A cargo drone's battery bay has an aluminium floor and, 271 mm above it, the underside of an aluminium deck; one upright at each corner joins the two for good. Heights here are from the floor. The front and rear walls fasten to every upright with M4 screws at 160 and 240 mm, the right-hand wall to its two at 50, 110 and 220 mm, and the gate's hinge to the rear left one at 50 and 110 mm, all on a line 10 mm in from the bay's corner. The walls are 2 mm sheet and can only be reached from outside. If the struts beside the bay carried nothing, each upright would see 1.2 kN of tension. It works outdoors in rain, and 240 are needed a year.

The uprights join two aluminium floors for good, so I weld them, and 6061 box tube sawn square is the cheapest piece that does it. A 20 × 20 × 3 mm section keeps about 168 mm² of metal beside two opposite holes; 1.2 kN makes 7 MPa, so the screws settle the size, not the load.

The walls are reached only from outside, so the threads are M4 blind rivet nuts in 6 mm holes with a small countersink. These nuts are 11 mm long and fit in a 20 mm tube from one side.

Two opposite faces have holes at 160 and 240 mm, the other two at 50, 110 and 220 mm. One piece then fits any corner, and unused holes stay empty. Nuts on neighbouring faces never meet, since their closest heights are 20 mm apart.

The empty holes let rain in, and the floor closes the upright's foot. Without a drain, water stands up to 47 mm deep below the lowest holes, where it can corrode the tube and freeze. So there is a 4 mm drain hole through one of the two walls with holes at 50, 110 and 220 mm, centred 7 mm above the floor. Its lower edge is 5 mm up, which leaves room for the weld; about 5 mm of water stays below it and has to dry off through the open holes. When the upright is welded in, the wall with the drain is turned toward the inside of the bay, where nothing covers it.

The part in build123d (millimetres):

```python
"""Post."""

from build123d import *

CUT = Mode.SUBTRACT
LEAD_IN = 0.5
SHEET = 2
RIVET_D = 6
RIVET_HEAD = 7
DECK_Z = 780
BEAM_TOP = 505
BAY_Z = BEAM_TOP + SHEET
BAY_TOP = DECK_Z - SHEET
POST, POST_WALL = 20, 3
POST_END_HOLES, POST_SIDE_HOLES = (160, 240), (50, 110, 220)
POST_DRAIN_D, POST_DRAIN_Z = 4, 7  # just above the weld at the foot; faces the inside of the bay
SIDE = Plane.XZ  # sketches on it read x to the right and z up, and rise toward -y


def rivet_holes(points, plane, wall):
    """Countersunk holes for rivet nuts, through the wall under a plane."""
    with Locations(*[plane.location * Pos(*p) for p in points]):
        CounterSinkHole(RIVET_D / 2, RIVET_HEAD / 2, wall + LEAD_IN, 90)


def box_tube(w, h, wall, plane):
    with BuildSketch(plane) as sketch:
        Rectangle(w, h)
        Rectangle(w - 2 * wall, h - 2 * wall, mode=CUT)
    return sketch.sketch


with BuildPart() as part:
    extrude(box_tube(POST, POST, POST_WALL, Plane.XY), amount=BAY_TOP - BAY_Z)
    for k, heights in enumerate(2 * (POST_END_HOLES, POST_SIDE_HOLES)):
        rivet_holes([(0, z) for z in heights], SIDE.rotated((0, 0, 90 * k)).offset(POST / 2), POST_WALL)
    with Locations(Plane.YZ.offset(POST / 2).location * Pos(0, POST_DRAIN_Z, 0)):
        Hole(POST_DRAIN_D / 2, POST_WALL + LEAD_IN)

result = part.part
```
